In an artificial ankle, a steel ball on a fork sits in an open cup. Something elastic above must keep it there and turn the foot straight again after a twist. Z runs up the leg's axis from the sole under the ball of the foot, X to the toes; millimetres.

- Pocket, open below: 39 diameter, roof Z 78.5. Pillars 10 wide (Y) reach in to X ±8.4, but are bored to 22 diameter up to Z 75.5. A roof slot, 33 (Y) × 16.8 (X), rises to Z 81.5.
- Ball: 18 diameter, centre Z 69.5.
- Fork legs beside it: 9 thick (X), 31 over both (Y), tops at Z 74.
- Cup below: rim at Z 66.4.
- Motion: lean 15° and 7°, tilt 7°, twist 5°.
- Seating force on the ball: about 200 N.
- Pushed in from below by hand; grease present. 3,000 a year.

The pocket gives the outside: I follow it with 0.1 mm of play, so the block pushes in by hand. The block ends at Z 67, just clear of the cup.

Two small interferences do the work. The crown over the ball is 3.3 mm thick in a 3.0 mm gap, so closing the joint squeezes it by 9% and seats the ball. I expect about 200 N, to be measured. The slot between the cheeks is 8.8 mm wide for legs of 9 mm, so the cheeks grip the legs without play and push them back when the foot twists.

Tilting 7° lifts the end of a leg by up to 15.5 × sin 7° = 1.9 mm, so the slot's roof is at Z 76, 2 mm above the legs. A 19 mm room round the ball keeps its grease.

Polyurethane of 90 Shore A suits the grease and the load. It is compression moulded and parted at the open end. Every hollow opens downward, so one core draws straight out.

The part in CadQuery (millimetres):

```python
"""Joint block."""

import cadquery as cq

SCREW_X = 13
POCKET_D, POCKET_TOP, POCKET_R, POCKET_FILLET = 39, 78.5, 4.2, 2.3  # the pocket that holds the block
PILLAR_X, PILLAR_W, PILLAR_R = 8.4, 10, 1.5  # the pocket's two pillars, each round a screw at SCREW_X
THREAD_FROM_Z = 75.5
PILOT_L, PILOT_TOP = 33, 81.5  # a slot in the pocket's roof, between the pillars
LEAD_IN = 0.5
PIVOT_Z = 69.5
BAR_T = 9
BALL_D = 18
BLOCK_UNDER, BLOCK_PLAY, BLOCK_PRELOAD, CHEEK_PRELOAD = 67, 0.1, 0.3, 0.1  # the block is drawn at its free size
BLOCK_SLOT_L, BLOCK_SLOT_TOP, BLOCK_ROOM_D, BLOCK_WINDOW = 33, 76, 19, 12
FAR = 150  # reaches past any piece's side


def level(z):
    return cq.Workplane("XY", origin=(0, 0, z))


def pocket(bottom, inset=0, rise=0):
    """The hollow from that height up, with the slot in its roof."""
    height = POCKET_TOP - bottom
    pillars = (
        level(bottom)
        .box(POCKET_D, PILLAR_W + 2 * inset, height, centered=(False, True, False))
        .edges("|Z")
        .fillet(PILLAR_R + inset)
        .translate((PILLAR_X - inset, 0, 0))
        .mirror("YZ", union=True)
    )
    slot = (
        level(THREAD_FROM_Z - POCKET_FILLET)
        .slot2D(PILOT_L - 2 * inset, 2 * (PILLAR_X - inset), 90)
        .extrude(PILOT_TOP + rise - THREAD_FROM_Z + POCKET_FILLET)
    )
    return (
        level(bottom)
        .circle(POCKET_D / 2 - inset)
        .extrude(height)
        .cut(pillars)
        .edges("|Z")
        .filter(lambda e: abs(e.Center().x) > SCREW_X)
        .fillet(POCKET_R - inset)
        .faces(">Z")
        .edges()
        .fillet(POCKET_FILLET)
        .union(slot)
        .faces(">Z")
        .edges()
        .fillet(POCKET_FILLET)
    )


def ball(diameter=BALL_D, lift=0):
    return cq.Workplane("XZ", origin=(0, 0, PIVOT_Z + lift)).sphere(diameter / 2)


def make_joint_block():
    """The elastic upper joint piece, which fills the top of the pocket and is open below. Its crown presses the ball into the socket,
    and its cheeks grip the heads of the fork's legs, which they bring back from twist."""
    # between the cheeks
    gap = (
        level(BLOCK_SLOT_TOP - FAR)
        .box(BAR_T - 2 * CHEEK_PRELOAD, BLOCK_SLOT_L, FAR, centered=(True, True, False))
        .edges("|X")
        .fillet(BAR_T / 2)
    )
    # the ball's room, which holds its grease
    room_h = BLOCK_SLOT_TOP - BLOCK_UNDER
    room = level(BLOCK_UNDER).circle(BLOCK_ROOM_D / 2).extrude(room_h)
    window = level(BLOCK_UNDER).rect(FAR, BLOCK_WINDOW).extrude(room_h)
    return (
        pocket(BLOCK_UNDER, BLOCK_PLAY, BLOCK_PRELOAD)
        .cut(gap)
        .cut(room.union(window))
        .faces("<Z")
        .edges("|Y")
        .chamfer(LEAD_IN)
        .cut(ball())
    )


result = make_joint_block()
```
